This strut joins two nodes of a spherical cage whose axes stand 90 degrees apart. All radii are from the ball's centre. Film lies over the cage, so nothing may pass radius 190.

Both nodes have the same fork. Measured from a node's axis, and in height from a plane 177 mm out: a slot 6.4 mm wide starts at 16 mm, with a ledge from 16 to 20 mm whose top is at height 5. Sprung barbs, 4 mm long and centred at 28.5 mm, stand 0.9 mm in from each side between heights 4 and 7. The strut is pushed in from outside.

At mid-length another strut, 6 mm wide, crosses at right angles and fills radius 181.6 to 190. Allow for 203 N pressing inward there: the worst knock can land on a single crossing. The printer takes 250 mm. We need sixty a year.

Printed flat in PETG, the arc's layers run along its length, so bending doesn't pull them apart. It is 6 mm wide, 10 mm deep towards its ends, from radius 180 to 190, and about 245 mm long.

The crossing strut takes almost the whole depth: the notch goes down to radius 181.4 and would leave 1.4 mm. So the beam dips there. A dip to radius 168 alone would leave 13.4 mm, and the knock of 203 N at the middle would stress the beam most beside it, 36 mm out: 101.5 × (122 − 36) / 100 = 87 MPa, taken as solid and free to spread at its ends. PETG bears about 50 MPa, so the beam is deepened inward well beyond the crossing. Under the notch it reaches radius 162, which leaves 19.4 mm and a stress of 101.5 × 122 / 376 = 33 MPa. At 25 mm out it is 16.2 mm deep, and from there a straight underside runs out to meet radius 180 at 85 mm. The stress is highest at these two places, 38 MPa at each: 101.5 × 97 / 262 and 101.5 × 37 / 100. The beam goes no deeper at 25 mm because a cable crosses under one of these struts there. The inner corner at that place is rounded to a radius of 10 mm, which eases the stress in it.

Each end is notched to sit on the ledge and has a through window, 4.4 × 3.4 mm, for the barbs. The lower edges near the ends are chamfered by 0.8 mm. That narrows the underside to 4.4 mm, which enters the 4.6 mm between the barbs and spreads them.

CAD program (OpenSCAD, mm):

```openscad
// Long beam.

$fn = 720;

CAGE_R = 190;
BEAM_W = 6;
BEAM_H = 10;
BEAM_PLAY = 0.2;
BEAM_LEAD = 0.8;  // chamfers that lead each end into its fork
BEAM_LEAD_ARC = 13;
HALVING_R = 181.5;  // a long beam dips under the cross beam that is let into it
BELLY = [[4, 162], [25, 172], [86, 158.5]];  // half of its underside, from the middle outward; it rises at 25 to clear a cable
BELLY_BLEND = 10;  // rounds the inner corner at 25, where the knock pulls hardest
LONG_ARC = 90;
HUB_Z = 177;  // from the ball's centre to a hub's underside
SLOT_W = BEAM_W + 2 * BEAM_PLAY;
SLOT_END = 16;
BARB_AT = 28.5;
BARB_L = 4;
BARB_Z = 4;
BARB_H = 3;
LEDGE_L = 4;
LEDGE_H = 5;

eps = 1;

function polar(r, angle) = [r * cos(angle), r * sin(angle)];

module belly() {
    offset(r = -BELLY_BLEND) offset(delta = BELLY_BLEND)
        polygon(concat(
            [for (i = [len(BELLY) - 1 : -1 : 0]) [-BELLY[i].x, BELLY[i].y]],
            BELLY,
            [[BELLY[2].x, CAGE_R], [-BELLY[2].x, CAGE_R]]
        ));
}

module half_arc() {
    difference() {
        intersection() {
            difference() {
                circle(CAGE_R);
                circle(CAGE_R - BEAM_H);
            }
            polygon([[0, 0], polar(2 * CAGE_R, 90), polar(2 * CAGE_R, 90 + LONG_ARC / 2)]);
        }
        rotate(LONG_ARC / 2) translate([0, HUB_Z]) {
            square([2 * (SLOT_END + BEAM_PLAY), 4 * BEAM_H], center = true);
            square([2 * (SLOT_END + LEDGE_L + 2 * BEAM_PLAY), 2 * LEDGE_H], center = true);
            translate([BARB_AT, BARB_Z + BARB_H / 2])
                square([BARB_L + 2 * BEAM_PLAY, BARB_H + 2 * BEAM_PLAY], center = true);
        }
    }
}

module profile() {
    difference() {
        union() {
            half_arc();
            mirror([1, 0, 0]) half_arc();
            intersection() {
                belly();
                circle(HALVING_R);
            }
        }
        translate([0, HALVING_R + BEAM_H / 2])
            square([SLOT_W, BEAM_H + BEAM_PLAY], center = true);
    }
}

module lead(sense) {
    inner = CAGE_R - BEAM_H;
    side = BEAM_W / 2;
    rotate_extrude(angle = BEAM_LEAD_ARC)
        polygon([
            [inner - eps, sense * (side - BEAM_LEAD - eps)],
            [inner + BEAM_LEAD + eps, sense * (side + eps)],
            [inner - eps, sense * (side + eps)]
        ]);
}

difference() {
    linear_extrude(height = BEAM_W, center = true) profile();
    for (i = [1, -1], sense = [1, -1])
        rotate(90 + i * (LONG_ARC - BEAM_LEAD_ARC) / 2 - BEAM_LEAD_ARC / 2)
            lead(sense);
}
```
